In a snap mouse trap this lever holds the wound striker and passes only a small part of its force to the pedal; it rocks on a 2 mm pin between walls 3.4 mm apart, and from the pin's centre, x forward and z up, the striker's 2 mm setting bar lies at x -2.9, z 6.6 and pushes up with 13 N, while the pedal offers a round lip of 0.5 mm radius centred at x 42, z 9.1, which should carry no more than 1.5 N and slips forward to fire. When the user presses the bar down from above, the lever must latch over it and over the lip by itself, against a stop at x -5.8, z 2; when fired, it drops onto a 2 mm axle at x 40.8, z -0.8. It runs in a slot 3.8 mm wide with a roof at z 10.4 from x 7 to 29, stays loaded for weeks in damp places, and 500,000 are made a year.

The ratio of the two arms sets the trigger. The hook's face slopes 12 degrees, which puts the bar's push 4.2 mm from the pin. The beak bears 41 mm ahead, so the lip carries 13 × 4.2 / 41 = 1.3 N. The beak bites 1 mm.

Acetal slides easily on the lip and the pin, and is stiff enough in one piece. Everything lies in one flat outline 3 mm thick, so a plain two-part mould makes it without slides, and 0.4 mm of side play remains between the walls. The pin's bore is 2.2 mm.

Behind the pin a tail reaches under the bar. Pressed by the bar, it tips the hook back over it and raises the nose, whose slanted front pushes the lip aside. The hook's face runs 1 mm past the bar's contact, to allow for scatter in the bent wire. A hollow under the nose fits over the axle where it lands.

The part in CadQuery (millimetres):

```python
"""Catch lever."""

import math

import cadquery as cq

PLAY = 0.2  # in moulded bearings
AXLE_Z = 10.6
RIVET_X = -40.8
RIVET_Z = 11.4
RIVET_D = 2
SEAR_X = 1.2
SEAR_Z = 9.9
SEAR_R = 0.5
LEVER_T, HUB_R = 3, 3
HOOK_X, HOOK_Z, HOOK_R, HOOK_FACE, HOOK_TIP_R = 0.25, 7.6, 3.9, 12, 0.2  # the face runs 1 mm past the bar, for the bender's scatter
THROAT_X, THROAT_Z, THROAT_R = -1.6, 5.8, 1.55
TAIL = [(-4.6, 4.3), (-7.9, 4.6), (-7.9, 2.4), (-5, 2.4), (-2.3, -1.9)]
ARM_ROOT_Z, ARM_HEEL = 5, (38, 6.2)
NOSE, NOSE_R = [(42.3, 11.5), (37.6, 16.2), (35, 13.4), (33.6, 7.8)], 2.5
SEAR_BITE, BEAK_SLOPE, BEAK_L = 1, 5, 4.8  # the pedal trips at 0.12 N and 2.5 mm at the bait, 22 mm ahead of the axle
GULLET_X, GULLET_Z, GULLET_R = 39.6, 9.7, 1.4  # the hollow with which the nose lands on the axle
WIRE_D = 2
SET_X, SET_Z = -43.7, 7.4
LEVER_FALL = 15.4


def tangent_face(x, z, radius, slope):
    """Where a face of the lever, falling to the front by slope, lies on the round at x, z from the axle; and that face's direction."""
    a = math.radians(slope)
    along = cq.Vector(math.cos(a), -math.sin(a))
    normal = cq.Vector(math.sin(a), math.cos(a))
    return cq.Vector(x - RIVET_X, z + AXLE_Z - RIVET_Z) + normal * radius, along


on_bar, hook_face = tangent_face(SET_X, SET_Z, WIRE_D / 2, HOOK_FACE)
on_sear, beak_face = tangent_face(SEAR_X, SEAR_Z, SEAR_R, BEAK_SLOPE)
beak = on_sear + beak_face * SEAR_BITE
fall = math.radians(LEVER_FALL)
hook_tip = on_bar - hook_face

# Tail, arm and nose, whose beak lies on the sear
lever = (
    cq.Workplane("XZ", origin=(0, LEVER_T / 2, 0))
    .polyline([
        (THROAT_X, THROAT_Z - THROAT_R), *TAIL, (HUB_R * math.sin(fall), -HUB_R * math.cos(fall)), ARM_HEEL,
        beak - beak_face * BEAK_L, beak, *NOSE, (HOOK_X, ARM_ROOT_Z),
    ])
    .close()
    .extrude(LEVER_T)
    .edges("|Y").sort(lambda e: e.Center().z)[-3:]
    .fillet(NOSE_R)
    .moveTo(0, 0).circle(HUB_R).extrude(LEVER_T)
)

# Hook: a round head, whose slanted face lies on the setting bar
lever = (
    lever.moveTo(HOOK_X, HOOK_Z).circle(HOOK_R).extrude(LEVER_T)
    .polyline([
        on_bar - hook_face * HOOK_R, TAIL[0], (THROAT_X, THROAT_Z - THROAT_R), on_bar + hook_face * THROAT_R,
    ])
    .close()
    .cutBlind(LEVER_T)
    .moveTo(THROAT_X, THROAT_Z).circle(THROAT_R).cutBlind(LEVER_T)
    .edges("|Y").edges(cq.selectors.NearestToPointSelector((hook_tip.x, 0, hook_tip.y)))
    .fillet(HOOK_TIP_R)
)

# Gullet and rivet hole
lever = (
    lever.moveTo(GULLET_X, GULLET_Z).circle(GULLET_R).cutBlind(LEVER_T)
    .moveTo(0, 0).circle((RIVET_D + PLAY) / 2).cutBlind(LEVER_T)
)

result = lever
```
